- Holds one float beside the lifting yoke of an underwater vehicle; one spine points forward and one aft.
- Datum: middle of the yoke's cross beam, a welded 6061 tube 40 mm square. The spine starts at its vertical face, 20 mm out.
- Float: 200 mm across, 245 mm high, standing upright, with an M12 bolt through its axis and the spine. It lifts 48 N in water and weighs 1.5 kg in air.
- Two slings, 22 mm thick, rise in the cross beam's vertical plane, at least 50 mm clear of the float. In air lifts they lean forward, from 123 mm aside and 72 up to a hitch 181 ahead and 415 up, and must not touch it.
- A 16 mm tether tail is tied along the aft spine's side, 100 mm from the datum.
- An electronics box stands ahead of the fore spine. Its rim and lid begin 209 mm from the datum and reach from 24 mm below it to 10 above.
- The spine must flood. Air lifts double its load.
- Six a year.

What matters here is distance, not strength. The float's axis must stand far enough out for the slings to pass. I put it 172 mm from the datum: less 100 mm for the float and 11 for half a sling, that leaves 61 mm clear. Leaning forward, the slings still pass the fore float by about 9 mm.

The float's lift bends the root with only 48 N × 152 mm = 7.3 N m, under 2 MPa in a 40 × 40 × 3 tube. A thinner section would carry it, but this one matches the height of the cross beam for welding and gives the tether tail a flat side to lie on.

It is sawn from 6061-T6, 185 mm long, so 33 mm of tube remains beyond the bolt. The fore spine thus ends 205 mm from the datum, 4 mm short of the box's rim: enough for water to pass, but the spine must not grow longer. The outer end is left open and lets water in and out. The cross hole is 20 mm, for a sleeve round the M12 bolt that keeps the walls from being drawn together.

CAD program (build123d, mm):

```python
"""Float spine. It runs along z from its welded end, which lies 20 mm from the middle of the cross beam; y is up.
Sizes of the vehicle's other tubes stand here too, because all share one table of bolt holes."""

import math
from build123d import *

SHEET = 3.04
CHEEK = 9.53
TUBE, WALL, CORNER = 40, 3, 4  # square tube
FRAME_W = 750
SIDE_Y = (FRAME_W - TUBE) / 2  # middle of skids, uprights and rails
INSIDE_W = FRAME_W - 2 * TUBE
SKID_H = 60
UPRIGHT_X = (25, 495, 800)
RACK_TOP = 550
POST = 70
POST_Y = 345
RAIL_X = UPRIGHT_X[0] - TUBE / 2
CROSS_HOLE_Y = 200  # bolts of ballast and top box
SLEEVE = {6: (12, 2.5), 8: (14, 2.5), 12: (20, 3.5)}  # bolt: diameter and wall of the sleeve that keeps it from crushing a tube
BEAM_L = 2 * POST_Y + POST - 2 * CHEEK  # between its end plates, which carry the struts
ARM = 50
ARM_FROM = 5
ARM_BOLT_Y = (80, 300)
YOKE_TOP = 760
YOKE_LEAN = 30
YOKE_LEG_T = 30
YOKE_L = 2 * (SIDE_Y - (YOKE_TOP - TUBE / 2 - RACK_TOP) * math.tan(math.radians(YOKE_LEAN))) + YOKE_LEG_T / math.cos(math.radians(YOKE_LEAN))
EYE_Y = 130
SPINE_L, TOP_FLOAT_REACH = 185, 172  # stubs on the yoke, and the floats on them from its middle
FENDER_UP = 160  # along a yoke leg
SURGE_Y = 175
SWAY_X = 915
SADDLE_BOLT = 71
POD_X = 330
POD_FOOT_BOLT = 105
CAN_SADDLE_X = {-1: (575, 860), 1: (575, 740)}
STERN_SADDLE_Y = 130
SONAR_SADDLE_Z = (452, 492)  # the band lies between the two
TILT_Y = 600
TILT_BODY_END = 35
TILT_FOOT_BOLT = 12
BRACKET_AT = 181
BRACKET_T = 16
ARM_FLOAT_Y = 900
ANODE_X = (280, 1010)
X, Y, Z = Vector(1, 0, 0), Vector(0, 1, 0), Vector(0, 0, 1)
SIDES = (-1, 1)


def at(origin, z=Z, x=None):
    """A place whose z axis points along z."""
    return Location(Plane(origin=origin, z_dir=z, x_dir=x or (X if abs(Vector(z).X) < 0.9 else Y)))


def crosswise(axis, *stations, offset=0):
    """Places that look across a tube that runs along z."""
    return [at(Z * z + Z.cross(axis) * offset, axis) for z in stations]


def box_section(width, height, wall=WALL, corner=CORNER, plane=Plane.XY):
    with BuildSketch(plane) as section:
        RectangleRounded(width, height, corner)
        RectangleRounded(width - 2 * wall, height - 2 * wall, corner - wall, mode=Mode.SUBTRACT)
    return section.sketch


SWAY_BEARER_X = SWAY_X - SADDLE_BOLT - TUBE / 2
HEAVE_BEARER_L, BOW_BEARER_L = INSIDE_W - 2 * SHEET, 2 * POST_Y - POST
RAIL_HOLES_X = sorted({POD_X - POD_FOOT_BOLT, POD_X + POD_FOOT_BOLT, *CAN_SADDLE_X[-1], *CAN_SADDLE_X[1]})
TILT_FEET = ((SHEET + TILT_BODY_END) / 2, BRACKET_AT + BRACKET_T / 2)


def pairs(middle, *offsets):
    """Stations to both sides of the middle, and to both sides of each of those for a further offset."""
    return [station for side in SIDES for station in pairs(middle + side * offsets[0], *offsets[1:])] if offsets else [middle]


SLEEVES = {  # piece: bolt, length
    "Floor sleeve": (8, TUBE), "Rack sleeve": (8, TUBE), "Beam sleeve": (8, ARM), "Leg sleeve": (8, YOKE_LEG_T),
    "Yoke sleeve": (12, TUBE), "Float sleeve": (12, ARM), "Foot sleeve": (6, ARM),
}
BOLT_HOLES = {  # tube: the sleeves in it and their places
    "Skid": {"Floor sleeve": crosswise(X, *ANODE_X)},
    "Floor tube": {"Floor sleeve": crosswise(Y, *pairs(INSIDE_W / 2, CROSS_HOLE_Y))},
    "Rack tube": {"Rack sleeve": crosswise(Y, *pairs(INSIDE_W / 2, CROSS_HOLE_Y))},
    "Sway bearer": {"Rack sleeve": crosswise(Y, *pairs(SWAY_X - SWAY_BEARER_X, SADDLE_BOLT))},
    "Surge bearer": {"Floor sleeve": crosswise(Y, *pairs(SIDE_Y, SURGE_Y, SADDLE_BOLT))},
    "Sonar upright": {"Floor sleeve": crosswise(Y, *[z - SKID_H for z in SONAR_SADDLE_Z])},
    "Side rail": {"Rack sleeve": crosswise(X, *[x - RAIL_X for x in RAIL_HOLES_X])},
    "Stern tube": {"Rack sleeve": crosswise(X, *pairs(INSIDE_W / 2, STERN_SADDLE_Y))},
    "Heave bearer": {"Rack sleeve": crosswise(X, *pairs(HEAVE_BEARER_L / 2, SADDLE_BOLT))},
    "Bow bearer": {"Rack sleeve": crosswise(X, *pairs(BOW_BEARER_L / 2, SADDLE_BOLT))},
    "Top beam": {"Beam sleeve": crosswise(Y, BEAM_L / 2)},
    "Stern beam": {"Beam sleeve": crosswise(Y, *[station for y in ARM_BOLT_Y for station in pairs(FRAME_W / 2, y)])},
    "Yoke leg": {"Leg sleeve": crosswise(Y, FENDER_UP)},
    "Yoke beam": {"Yoke sleeve": crosswise(Y, *pairs(YOKE_L / 2, EYE_Y))},
    "Float spine": {"Yoke sleeve": crosswise(Y, TOP_FLOAT_REACH - TUBE / 2)},
    "Outrigger arm": {
        "Beam sleeve": crosswise(Y, *[y - ARM_FROM for y in ARM_BOLT_Y]),
        "Foot sleeve": [place for side in SIDES for place in crosswise(Y, *[TILT_Y + z - ARM_FROM for z in TILT_FEET], offset=side * TILT_FOOT_BOLT)],
        "Float sleeve": crosswise(Y, ARM_FLOAT_Y - ARM_FROM),
    },
}


def sleeve_holes(tube):
    for sleeve, places in BOLT_HOLES[tube].items():
        with Locations(*places):
            Hole(SLEEVE[SLEEVES[sleeve][0]][0] / 2)


with BuildPart() as spine:
    extrude(box_section(TUBE, TUBE), amount=SPINE_L)
    sleeve_holes("Float spine")

result = spine.part
```
